A 2.6 kg mapping aircraft lands on its belly in grass and stubble, sinking at up to 1.5 m/s, and this part takes the wear while letting a camera and a laser height sensor look down. Measure from the camera's axis, forward positive, and up from the ground: the gently curved belly lies 1 to 2 mm up along the middle of its openings, 3.5 mm up at the round one's sides, and rises ahead of them, with a 53 mm round opening at 0 and a 26 × 36 mm one, longer fore and aft, centred 128.5 mm forward. The lens has a 42 mm nose whose filter ends 11.6 mm up and a 52 mm shoulder 18.1 mm up; it can move 1.5 mm sideways and 6 mm down, and a soft foam ring must seal that shoulder against dirt. The height sensor is 20 × 30 mm in plan, with two 11 mm optics 14 mm apart fore and aft, and its face belongs 3 mm up. Forty are needed a year.

One printed PA12 piece combines the wear strip with both instrument seats, so only one glued joint faces the ground. The strip is 240 × 40 mm and 0.95 mm thick, and follows the belly's curve. Around the camera it widens to a 62 mm disc, which leaves a 4.5 mm gluing land outside the 53 mm opening.

The camera looks through a 46 mm well with 3 mm walls. That is 2 mm clear of the lens's nose all round, more than its 1.5 mm of sideways travel. The rim stands 7 mm up, so the shoulder is still 5 mm above it after sinking 6 mm, and the rim's width carries the foam ring.

The height sensor drops into a 20.3 × 30.3 mm pocket with its floor 3 mm up. A 27 × 15 mm slot through that floor clears the optics and leaves a ledge for the sensor to sit on.

CAD program (CadQuery, mm):

```python
"""Belly skid. The belly's wear strip, with the lens's well and the height sensor's seat. Y runs forward and Z up from the ground; the camera's axis stands at y = -118.5."""

import math
import cadquery as cq

HULL_WALL = 1.0
BOND = 0.2
LINING = HULL_WALL + BOND
SEAT = 0.15
SNUG = 0.05
NOSE_Y = 281
SEAT_Z = 55
POD = [(-810, 5, SEAT_Z, 51.5, 45, 0.6, 0.6),
       (-806, 8, SEAT_Z, 51, 41, 0.7, 0.6),
       (-799, 10.5, SEAT_Z, 50.5, 36, 0.8, 0.6),
       (-783, 12, SEAT_Z, 50, 32, 0.85, 0.6),
       (-735, 13, SEAT_Z, 50, 29, 0.85, 0.6),
       (-712, 13.5, SEAT_Z, 49, 28, 0.85, 0.6),
       (-680, 15, 54.5, 48, 26, 0.88, 0.6),
       (-570, 19, 61.5, 54, 19.5, 0.88, 0.6),
       (-450, 26, 73.5, 65, 12.5, 0.88, 0.64),
       (-330, 37, 88, 78, 6, 0.88, 0.7),
       (-260, 44, 99, 89, 3, 0.9, 0.76),
       (-198, 52, 109, 98, 1.5, 0.9, 0.83),
       (-140, 55, 121, 107, 1, 0.9, 0.88),
       (-72, 55, 128, 113, 1, 0.92, 0.9),
       (0, 54, 126, 111, 1, 0.92, 0.9),
       (75, 49, 116, 102, 6.5, 0.92, 0.78),
       (140, 42, 108.5, 94, 16, 0.88, 0.72),
       (200, 33, 100, 83, 28, 0.76, 0.66),
       (248, 25, 92, 73, 39, 0.62, 0.58),
       (NOSE_Y, 19, 85, 68.5, 47, 0.52, 0.52)]
DRAFT = math.tan(math.radians(1.5))
HATCH_Y = -118.5
SKID_YS, SKID_W, SKID_BOSS = (-190, 50), 40, 62
WELL_D, WELL_WALL, WELL_Z = 46, 3, 7  # the lens looks down a well in the skid; when it sinks, its nose dips 1.4 into the well without touching it
LIDAR_Y, LIDAR, LIDAR_Z = 10, (20, 30, 32), 3
END_Y = SKID_YS[1] + 3
STATIONS = [-196, -192, -184, -165, -140, -105, -72, -50, -30, -16, -8, -3.5, 0, 5, 14, 32, END_Y]

DOWN = cq.Vector(0, 0, -1)
LEFT = cq.Vector(-1, 0, 0)


def smooth(rows):
    """A function that passes through the rows (station, values...) without overshoot, and runs on straight past the ends."""
    rates = [[(v - u) / (b[0] - a[0]) for u, v in zip(a[1:], b[1:])] for a, b in zip(rows, rows[1:])]
    slopes = [rates[0], *([2 * p * q / (p + q) if p * q > 0 else 0 for p, q in zip(a, b)] for a, b in zip(rates, rates[1:])), rates[-1]]

    def values(s):
        if not rows[0][0] < s < rows[-1][0]:
            k = 0 if s <= rows[0][0] else -1
            return [v + (s - rows[k][0]) * m for v, m in zip(rows[k][1:], slopes[k])]
        k = max(i for i, row in enumerate(rows) if row[0] <= s)
        h = rows[k + 1][0] - rows[k][0]
        t = (s - rows[k][0]) / h
        return [(1 - t) ** 2 * ((1 + 2 * t) * a + t * h * p) + t * t * ((3 - 2 * t) * b + (t - 1) * h * q) for a, b, p, q in zip(rows[k][1:], rows[k + 1][1:], slopes[k], slopes[k + 1])]

    return values


pod = smooth(POD)


def arc_point(controls, t):
    """The point at t on a cubic arc with these control points."""
    a, b, c, d = controls
    return a * (1 - t) ** 3 + b * (3 * t * (1 - t) ** 2) + c * (3 * t * t * (1 - t)) + d * t ** 3


def arc_through(points, t):
    """The point at t on the cubic arc that passes through four points."""
    a, b, c, d = points
    u = 3 * t
    return (a * ((1 - u) * (2 - u) * (3 - u) / 6) + b * (u * (2 - u) * (3 - u) / 2)
            + c * (u * (u - 1) * (3 - u) / 2) + d * (u * (u - 1) * (u - 2) / 6))


def lining_side(y):
    """The lower right arc of the section that frames are cut to, from the waist to the keel."""
    width, _, side, keel, _, full_keel = pod(y)
    lean = [math.hypot(1, b - a) for a, b in zip(pod(y - 0.5), pod(y + 0.5))]
    width, keel = width - LINING * lean[0], keel + LINING * lean[3]
    waist = side - 0.2 * (side - keel)
    return [cq.Vector(width, y, waist), cq.Vector(width, y, waist - full_keel * (waist - keel)),
            cq.Vector(full_keel * width, y, keel + DRAFT * full_keel * width), cq.Vector(0, y, keel)]


def hull_side(y, depth):
    """Four points of the arc that lies depth under the fuselage's outer face."""
    here, aft, fore = (lining_side(v) for v in (y, y - 0.01, y + 0.01))
    along = [DOWN, *(arc_point(here, t + 1 / 30) - arc_point(here, t - 1 / 30) for t in (1 / 3, 2 / 3)), LEFT]
    points = []
    for k, tangent in enumerate(along):
        normal = tangent.cross(arc_point(fore, k / 3) - arc_point(aft, k / 3)).normalized()
        points.append(arc_point(here, k / 3) + normal * (LINING - depth))
    if y == END_Y:
        points = [cq.Vector(p.x, y + LINING - depth, p.z) for p in points]
    return points


def hull_half(depth):
    """The space above the right half of the belly, depth under its outer face, with a lip past the centre plane."""
    rows = []
    for s, t in zip(STATIONS, STATIONS[1:]):
        sections = [hull_side(y, depth) for y in (s, s + (t - s) / 3, t - (t - s) / 3, t)]
        count = math.ceil((t - s) / 3)
        for i in range(1, count + 1):
            points = [arc_through(rail, i / count) for rail in zip(*sections)]
            rows.append([arc_through(points, 0.6 + 0.03 * j) for j in range(15)])
    belly = cq.Face.makeSplineApprox(rows, tol=0.001, minDeg=3, maxDeg=3)
    return cq.Workplane(obj=cq.Solid.extrudeLinear(belly, cq.Vector(0, 0, 20)))


def slot(length, width, y, z, height):
    """A slot's prism, lying fore and aft."""
    return cq.Workplane("XY", origin=(0, y, z)).slot2D(length, width, 90).extrude(height)


skid_y = sum(SKID_YS) / 2
right = cq.Workplane("XY", origin=(0, skid_y, 0)).box(50, 300, 40, centered=(False, True, True))

region = (
    slot(SKID_YS[1] - SKID_YS[0], SKID_W, skid_y, -12, 24)
    .union(cq.Workplane("XY", origin=(0, HATCH_Y, -12)).circle(SKID_BOSS / 2).extrude(24))
    .intersect(right)
)
seats = (
    cq.Workplane("XY", origin=(0, LIDAR_Y, 0))
    .rect(LIDAR[0] + 5, LIDAR[1] + 5)
    .extrude(WELL_Z)
    .edges("|Z")
    .fillet(3.5)
    .union(cq.Workplane("XY", origin=(0, HATCH_Y, 0)).circle(WELL_D / 2 + WELL_WALL).extrude(WELL_Z))
    .intersect(right)
)
skid = (
    region.cut(hull_half(-SNUG))
    .union(seats)
    .intersect(hull_half(-HULL_WALL))
    .mirror("YZ", union=True)
    .cut(cq.Workplane("XY", origin=(0, HATCH_Y, -1)).circle(WELL_D / 2).extrude(WELL_Z + 2))
    .cut(
        cq.Workplane("XY", origin=(0, LIDAR_Y, LIDAR_Z))
        .rect(LIDAR[0] + 2 * SEAT, LIDAR[1] + 2 * SEAT)
        .extrude(10)
    )
    .cut(slot(LIDAR[1] - 3, LIDAR[0] - 5, LIDAR_Y, -1, 10))
)

result = skid
```
